A small stepper pushes a sample tray's arm in and out over 123 mm through a gear rack, and this gear sits on the motor's upright shaft. Heights are from the shaft's tip: the shaft is 5 mm across with a flat 0.5 mm deep; the acetal rack, module 0.6 with 20° pressure angle, has its pitch line 5.4 mm from the shaft's axis and its teeth from 0.2 mm below the tip to 4 mm above; a circuit board's edge stands 6.6 mm from the axis between 0.9 and 2.5 mm below the tip, and from 7 mm down two guide rods leave 11 mm between them. The motor gives 0.04 N·m, a user must be able to push the unpowered arm in by hand, the room is at 5 to 40 °C, and the yearly need is 3,000.

The rack sets the gear: a pitch radius of 5.4 mm at module 0.6 means 18 teeth. That is just above the 17 below which full-depth 20° teeth are undercut, so the roots keep their thickness. The teeth are thinned by 0.12 mm for backlash, so the mesh does not bind.

The motor's 0.04 N·m makes 0.04 / 0.0054 = 7.4 N at the teeth. The thinned teeth, drawn without fillets, are 0.85 mm thick at the root, and a load at the tip acts 1.3 mm above it. Over the rack's 4.2 mm of face that is about 6 × 7.4 × 1.3 / (4.2 × 0.85²) = 19 MPa at the root, still light for glass-filled nylon. A mould forms the teeth along its pull, and a straight spur gear can be driven backwards by hand.

The outside diameter is 12 mm, which clears the board's edge by 0.6 mm. The hub below is 9 mm, so its end fits between the rods. A D-shaped bore, 0.06 mm under the shaft's size, grips and carries the torque; its ledge seats on the shaft's tip and sets the height.

The part in FreeCAD (millimetres):

```python
"""Pinion. z = 0 is the lower end of its teeth, 2.5 mm below the shaft's tip."""

import math
import FreeCAD as App
import Part
from FreeCAD import Vector

DECK_Z = 90
ARM_Z = 94
SHAFT_D = 5
SHAFT_L = 24
DECK_T = 4.5
MODULE, PINION_TEETH, PINION_Z, PINION_HUB, BACKLASH = 0.6, 18, 13, 5, 0.12
RACK_TOP = 19.5
PITCH_R, SHAFT_TIP = MODULE * PINION_TEETH / 2, DECK_Z - DECK_T + SHAFT_L - ARM_Z - PINION_Z


def tan(degrees):
    return math.tan(math.radians(degrees))


def peg(d, height, draft=1):
    """A round post on z = 0 that narrows toward its free end; a negative height hangs down."""
    return Part.makeCone(d / 2, d / 2 - abs(height) * tan(draft), abs(height), Vector(0, 0, 0), Vector(0, 0, height))


def d_shape(d, flat, height):
    round_bar = Part.makeCylinder(d / 2, height)
    return round_bar.cut(Part.makeBox(d, d, height, Vector(flat, -d / 2, 0)))


base = PITCH_R * math.cos(math.radians(20))


def flank(r, side):
    pressure = math.acos(min(base / r, 1))
    angle = (math.pi * MODULE / 2 - BACKLASH) / (2 * PITCH_R) + tan(20) - math.radians(20) - math.tan(pressure) + pressure
    return Vector(r * math.cos(angle), side * r * math.sin(angle), 0)


root, tip, face = PITCH_R - 1.25 * MODULE, PITCH_R + MODULE, RACK_TOP - PINION_Z

# one tooth and the root arc that leads to the next
pitch_angle = 360 / PINION_TEETH
gap_middle = Vector(root * math.cos(math.pi / PINION_TEETH), root * math.sin(math.pi / PINION_TEETH), 0)
next_tooth = App.Rotation(Vector(0, 0, 1), pitch_angle).multVec(flank(root, -1))
tooth = [
    Part.LineSegment(flank(root, -1), flank(base, -1)).toShape(),
    Part.Arc(flank(base, -1), flank(PITCH_R, -1), flank(tip, -1)).toShape(),
    Part.LineSegment(flank(tip, -1), flank(tip, 1)).toShape(),
    Part.Arc(flank(tip, 1), flank(PITCH_R, 1), flank(base, 1)).toShape(),
    Part.LineSegment(flank(base, 1), flank(root, 1)).toShape(),
    Part.Arc(flank(root, 1), gap_middle, next_tooth).toShape(),
]
outline = Part.Wire([
    edge.rotated(Vector(0, 0, 0), Vector(0, 0, 1), i * pitch_angle)
    for i in range(PINION_TEETH)
    for edge in tooth
])

p = Part.Face(outline).extrude(Vector(0, 0, face))
p = p.fuse(peg(9, -PINION_HUB)).removeSplitter()
# a D-shaped bore, on whose floor the shaft's tip seats
bore = d_shape(SHAFT_D - 0.06, SHAFT_D / 2 - 0.52, SHAFT_TIP + PINION_HUB)
p = p.cut(bore.translated(Vector(0, 0, -PINION_HUB)))
for z, d, depth in ((-PINION_HUB, SHAFT_D + 0.5, 1.5), (face, 4, SHAFT_TIP - face)):
    p = p.cut(peg(d, depth, 3).translated(Vector(0, 0, z)))

result = p
Part.show(result)
```
